- What it does: closes a motor's holder from below and is one of four legs of a small quadcopter.
- Datum: motor axis, heights from the floor (mm).
- Motor: can 7 across, rear face at 11.7, or 11.2 for the longest cans. It is already in place when this piece goes on and must not rattle.
- Leads: two, 0.6 thick, leave the can's rear and must reach the arm's channel on one side, at 16.4.
- Holder: round, 9.7 across, underside at 15.6. On two opposite sides, at 90° to the arm's channel, a pocket 2.75 wide runs up beside the can, out to radius 4.55, to a ledge at 20.4.
- Load: up to 15 N upward at the tip; landings on hard floors.
- It goes on by hand, without tools or glue.
- Make 1,200,000 a year.

Thin hooks that must bend beside a motor call for a tough plastic that flows well, so the foot is moulded in PA6.

A cup 9.1 mm across holds the can's rear, and a hollow peg tapering from 5.4 to 4.3 mm reaches the floor. At the tip its 0.8 mm wall has 8.8 mm² of section, so 15 N gives only 1.7 MPa.

Two hooks carry their barbs 5 mm above the rim. The barbs must bend in 0.3 mm: 1.5 x 0.9 x 0.3 / 5² = 1.6% strain. The can is already there, so each hook's inner face slopes back to leave 0.35 mm at the barb.

Cans vary in length. The seat lies at 11.0, and four small pips on it reach 11.7 and crush under a longer can. The rim stops 0.2 mm short of the holder, so the foot can be pushed past its click.

A duct on one side leads the wires up. Three windows open the cup's other sides.

The model, in FreeCAD:

```python
"""Foot."""

import math
import FreeCAD as App
import Part
from FreeCAD import Vector

WALL = 0.9  # of the cup's floor and the peg's tip
DRAFT = 1.0
ARM_UNDER = 16.4
COLLAR_D, COLLAR_UNDER = 9.7, 15.6
BULGE_D = 11.4
SLOT_W = 3.1
SLOT_R = 0.4
LEAD_WAY_W = 2.4
CUP_D, CUP_UNDER, WINDOW_TOP = 9.1, 8.9, 13.2
PEG_D, PEG_TIP_D = 5.4, 4.3
PEG_WALL = 0.8
DUCT_W, DUCT_OUT = 4.2, 5.3
HOOK_W, HOOK_IN, HOOK_OUT, HOOK_BARB, HOOK_Z, HOOK_NOSE = 2.4, 3.6, 4.5, 0.35, 20.4, 1.1
HOOK_SPARE, SEAT_SPARE = 0.2, 0.7  # the foot can be pushed this far past its click, and four crush pips on its seat take a can up to 16.5 long
CUP_RIM = COLLAR_UNDER - HOOK_SPARE
MOTOR_D = 7
MOTOR_L = 16
MOTOR_TOP = 27.7
ORIGIN, Z_AXIS = Vector(0, 0, 0), Vector(0, 0, 1)


def profile(*corners):
    """A face on the XZ plane from (x, z) corners; a third number rounds the corner to that radius."""
    points = [Vector(corner[0], 0, corner[1]) for corner in corners]
    stops = []
    for i, corner in enumerate(corners):
        point = points[i]
        if len(corner) == 2:
            stops.append([point])
            continue
        radius = corner[2]
        back = (points[i - 1] - point).normalize()
        ahead = (points[(i + 1) % len(points)] - point).normalize()
        half = back.getAngle(ahead) / 2
        trim = radius / math.tan(half)
        middle = point + (back + ahead).normalize() * (radius / math.sin(half) - radius)
        stops.append([point + back * trim, middle, point + ahead * trim])
    edges = []
    for i, stop in enumerate(stops):
        edges.append(Part.LineSegment(stops[i - 1][-1], stop[0]).toShape())
        if len(stop) == 3:
            edges.append(Part.Arc(*stop).toShape())
    return Part.Face(Part.Wire(edges))


def turn(face):
    return face.revolve(ORIGIN, Z_AXIS, 360)


def inset(height, angle):
    return height * math.tan(math.radians(angle))


def lead_way_plan(z, spread):
    x0, x1 = -(DUCT_OUT - WALL) - spread, spread
    y = (LEAD_WAY_W - 0.4) / 2 + spread
    return Part.makePolygon([Vector(x0, -y, z), Vector(x1, -y, z), Vector(x1, y, z), Vector(x0, y, z), Vector(x0, -y, z)])


def foot_room():
    seat, floor = MOTOR_TOP - MOTOR_L - SEAT_SPARE, CUP_UNDER + WALL
    bore = MOTOR_D / 2 + 0.05
    room = turn(profile((0, WALL), (PEG_TIP_D / 2 - PEG_WALL, 1.4), (PEG_D / 2 - PEG_WALL, floor), (bore - 0.5, floor), (bore - 0.45, seat), (bore, seat),
                        (bore + 0.05, CUP_RIM - 0.3), (bore + 0.25, CUP_RIM), (bore + 0.25, ARM_UNDER), (0, ARM_UNDER)))
    pip = Part.makeCone(0.34, 0.2, SEAT_SPARE, Vector(MOTOR_D / 2 - 0.1, 0, seat))
    for angle in (45, 135, 225, 315):
        room = room.cut(pip.rotated(ORIGIN, Z_AXIS, angle))
    lead_way = Part.makeLoft([lead_way_plan(floor, 0), lead_way_plan(ARM_UNDER, inset(ARM_UNDER - floor, DRAFT * 0.6))], True, True)
    return room.fuse(lead_way).removeSplitter()


def foot_windows():
    bottom = CUP_UNDER - 0.5
    low = (SLOT_W + 0.1) / 2
    high = low - inset(WINDOW_TOP - bottom, DRAFT)
    window = profile((-low, bottom), (low, bottom), (high, WINDOW_TOP, SLOT_R), (-high, WINDOW_TOP, SLOT_R)).extrude(Vector(0, CUP_D / 2 + 0.5, 0))
    window = window.cut(Part.makeCylinder(PEG_D / 2 + 0.1, WINDOW_TOP))
    return [window.rotated(ORIGIN, Z_AXIS, angle) for angle in (0, 180, -90)]


def hook():
    """A piece of the cup's wall that runs up into the collar; a ramp leads its barb in."""
    ring = turn(profile((HOOK_IN, CUP_RIM - 0.5), (HOOK_OUT + 0.03, CUP_RIM - 0.5), (HOOK_OUT - 0.02, HOOK_Z), (HOOK_OUT + HOOK_BARB, HOOK_Z),
                        (HOOK_OUT + HOOK_BARB, HOOK_Z + 0.2), (HOOK_OUT - 0.05, HOOK_Z + HOOK_NOSE), (HOOK_IN + 0.5, HOOK_Z + HOOK_NOSE),
                        (HOOK_IN + 0.25, HOOK_Z)))
    bottom, height = CUP_RIM - 1, 8
    low = HOOK_W / 2
    high = low - inset(height, DRAFT * 0.6)
    finger = profile((-low, bottom), (low, bottom), (high, bottom + height), (-high, bottom + height)).extrude(Vector(0, BULGE_D / 2, 0))
    return ring.common(finger)


def duct_plan(z, shrink):
    x0, x1 = -DUCT_OUT + shrink, -shrink
    y = DUCT_W / 2 - shrink
    r = 1.6 - shrink
    k = r * (1 - math.sqrt(0.5))
    return Part.Wire([
        Part.LineSegment(Vector(x1, -y, z), Vector(x1, y, z)).toShape(),
        Part.LineSegment(Vector(x1, y, z), Vector(x0 + r, y, z)).toShape(),
        Part.Arc(Vector(x0 + r, y, z), Vector(x0 + k, y - k, z), Vector(x0, y - r, z)).toShape(),
        Part.LineSegment(Vector(x0, y - r, z), Vector(x0, -y + r, z)).toShape(),
        Part.Arc(Vector(x0, -y + r, z), Vector(x0 + k, -y + k, z), Vector(x0 + r, -y, z)).toShape(),
        Part.LineSegment(Vector(x0 + r, -y, z), Vector(x1, -y, z)).toShape(),
    ])


def make_foot():
    top = ARM_UNDER - HOOK_SPARE
    duct = Part.makeLoft([duct_plan(CUP_UNDER, inset(top - CUP_UNDER, DRAFT)), duct_plan(top, 0)], True, True)
    duct = duct.makeFillet(1.2, [e for e in duct.Edges if abs(e.CenterOfMass.z - CUP_UNDER) < 0.01 and e.CenterOfMass.x < -1])
    duct = duct.cut(Part.makeCylinder(COLLAR_D / 2 + 0.1, 2, Vector(0, 0, CUP_RIM)))

    foot = turn(profile((0, 0), (PEG_TIP_D / 2, 0, 1.6), (PEG_D / 2, CUP_UNDER), (CUP_D / 2 - 0.15, CUP_UNDER, 1.1), (CUP_D / 2, CUP_RIM), (0, CUP_RIM)))
    foot = foot.fuse(duct).removeSplitter()
    foot = foot.cut(foot_room())
    for window in foot_windows():
        foot = foot.cut(window)
    finger = hook()
    return foot.multiFuse([finger, finger.rotated(ORIGIN, Z_AXIS, 180)]).removeSplitter()


result = make_foot()
Part.show(result)
```
